A grabber head must turn on the end of its air hose and come off by hand. This part joins the two. z = 0 is the plane of the locking balls, positive toward the head.

- Head's nipple: 20.9 mm journal from +6 to −5, with a ball groove at 0, then a 15.94 mm nose to −16, sealed by a 16 × 2 O-ring.
- Ten 4.5 mm balls, centres at 11.25 mm radius when locked.
- Locking sleeve: 27.15 mm land, from +3.1 to −1 when locked, with a 33 mm bore behind it, sliding back 4.8 mm. A snap ring (26 mm inside, 1 mm thick, front at +4.1) stops it forward. Its spring, 28.5 mm inside, rests at −15.8.
- Drive tip: 15.5 mm collar, rear face at −18.5, and a 10 mm stem that passes through with the air.
- Hose: 16 × 24 mm. The crimped ferrule starts at −27.5 with a 1.5 mm lip of 17 mm bore; its teeth are centred 6.75, 11.75 and 16.75 mm behind.
- Pull 870 N, air 10 bar, sewage; 200 a year.

Balls press on this part at the front and a hose is crimped on at the rear. It is turned in one piece from 16MnCr5 and case hardened only at the ball end, so the tail stays tough. Nickel plating guards the steel against rust in sewage.

The front bore is 21 mm for the journal, then 16 mm for the nose, with the O-ring's groove inside. Ten 4.6 mm radial holes hold the balls. The drill stops short, and its point leaves small lips at the sides that keep a ball from falling inward. Each ball carries 870/10 = 87 N along the axis.

Outside, the 27 mm track guides the sleeve. A step to 28 mm ends its 4.8 mm travel, and a collar carries the spring.

The tail is 16.8 mm in the 16 mm hose, with a 13 mm bore that leaves 1.5 mm round the stem for air. Three grooves lie under the ferrule's teeth, and a fourth takes its lip. The thinnest section, 15.6 over 13 mm, sees 870 N / 58 mm² = 15 MPa.

CAD program (CadQuery, mm):

```python
"""Coupling. The plane of the locking balls, z = 0 in the brief, is z = -105 here; z is positive toward the head in both."""

from math import radians, tan
import cadquery as cq

NIPPLE_D, NIPPLE_STEP, NOSE_D, NIPPLE_BACK = 21, -110, 16, -121
BALLS = 10
BALL_Z = -105
BALL_HOLE = 4.6
BALL_DRILL_TIP_R = 9
TRACK_D, NECK_D, COUPLING_FRONT, NECK_END = 27, 28, -99.8, -130
SNAP_TOP = -100.9
SNAP_T = 1
SNAP_GROOVE_D = 26
NOSE_GROOVE_D = 19.3
NOSE_GROOVE_TOP = -114.5
NOSE_GROOVE_W = 2.65
SLEEVE_BACK = -122
SLEEVE_TRAVEL = 4.8
SLEEVE_ROOM_D = 33
LAND_BACK = -106
LATCH_SEAT = -120.8
TIP_COLLAR_T = 2
TIP_THRUST = NIPPLE_BACK - TIP_COLLAR_T - 1
FERRULE_TOP = -132.5
LIP_GROOVE_D, HOSE_STOP_D, HOSE_STOP, BARB_D, BARB_L, TAIL_BORE = 17, 18.5, 3.5, 16.8, 24, 13
BARB_GROOVE_D, BARB_GROOVE_W, BARB_GROOVES = 15.6, 2.5, (5.5, 10.5, 15.5)
HOSE_D = 24


def turned(*corners):
    """A turned piece, from the corners (diameter, z) of its half section; a third number is a chamfer."""
    points = [cq.Vector(d / 2, z, 0) for d, z, *_ in corners]
    outline = []
    for i, (corner, p) in enumerate(zip(corners, points)):
        if len(corner) == 3:
            for neighbour in (points[i - 1], points[(i + 1) % len(points)]):
                outline.append(p + (neighbour - p).normalized() * corner[2])
        else:
            outline.append(p)
    return cq.Workplane("XZ").polyline([(p.x, p.y) for p in outline]).close().revolve(360, (0, 0, 0), (0, 1, 0))


def band(d0, d1, top, length):
    """A ring, groove or bore."""
    return turned((d0, top), (d1, top), (d1, top - length), (d0, top - length))


def point(d):
    """Length of a 118 degree drill point."""
    return d / 2 / tan(radians(59))


def hose_tail(top):
    """Corners of a barbed tail, whose ferrule begins at top."""
    return [(LIP_GROOVE_D, top), (LIP_GROOVE_D, top - 2), (HOSE_STOP_D, top - 2), (HOSE_STOP_D, top - HOSE_STOP), (BARB_D, top - HOSE_STOP),
            (BARB_D, top - BARB_L + 2), (BARB_GROOVE_D - 0.6, top - BARB_L), (TAIL_BORE, top - BARB_L, 0.4)]


def tail_grooves(top):
    return [(BARB_GROOVE_D, top - at, BARB_GROOVE_W) for at in BARB_GROOVES]


COUPLING = [(NIPPLE_D, COUPLING_FRONT, 0.5), (TRACK_D, COUPLING_FRONT, 0.3), (TRACK_D, LAND_BACK - SLEEVE_TRAVEL), (NECK_D, LAND_BACK - SLEEVE_TRAVEL), (NECK_D, LATCH_SEAT),
            (SLEEVE_ROOM_D - 0.4, LATCH_SEAT), (SLEEVE_ROOM_D - 0.4, SLEEVE_BACK, 0.3), (NECK_D, SLEEVE_BACK), (NECK_D, NECK_END, 0.8), (HOSE_D, NECK_END), (HOSE_D, FERRULE_TOP),
            *hose_tail(FERRULE_TOP), (TAIL_BORE, TIP_THRUST, 0.3), (NOSE_D, TIP_THRUST), (NOSE_D, NIPPLE_STEP - 0.5, 0.8), (NIPPLE_D, NIPPLE_STEP - 0.5)]
SNAP_GROOVE = (SNAP_GROOVE_D, SNAP_TOP, SNAP_T + 0.1)
NOSE_GROOVE = (NOSE_GROOVE_D, NOSE_GROOVE_TOP, NOSE_GROOVE_W)


# the drill stops short, and its point leaves a lip that keeps the ball from falling inward
ball_hole = (
    turned((0, TRACK_D), (BALL_HOLE, TRACK_D), (BALL_HOLE, BALL_DRILL_TIP_R + point(BALL_HOLE)), (0, BALL_DRILL_TIP_R))
    .rotate((0, 0, 0), (0, 1, 0), 90)
    .translate((0, 0, BALL_Z))
)

coupling = turned(*COUPLING)
for d, top, width in [SNAP_GROOVE, *tail_grooves(FERRULE_TOP)]:
    coupling = coupling.cut(band(d, d + 12, top, width))
coupling = coupling.cut(band(0, *NOSE_GROOVE))
for i in range(BALLS):
    coupling = coupling.cut(ball_hole.rotate((0, 0, 0), (0, 0, 1), i * 360 / BALLS))

result = coupling
```
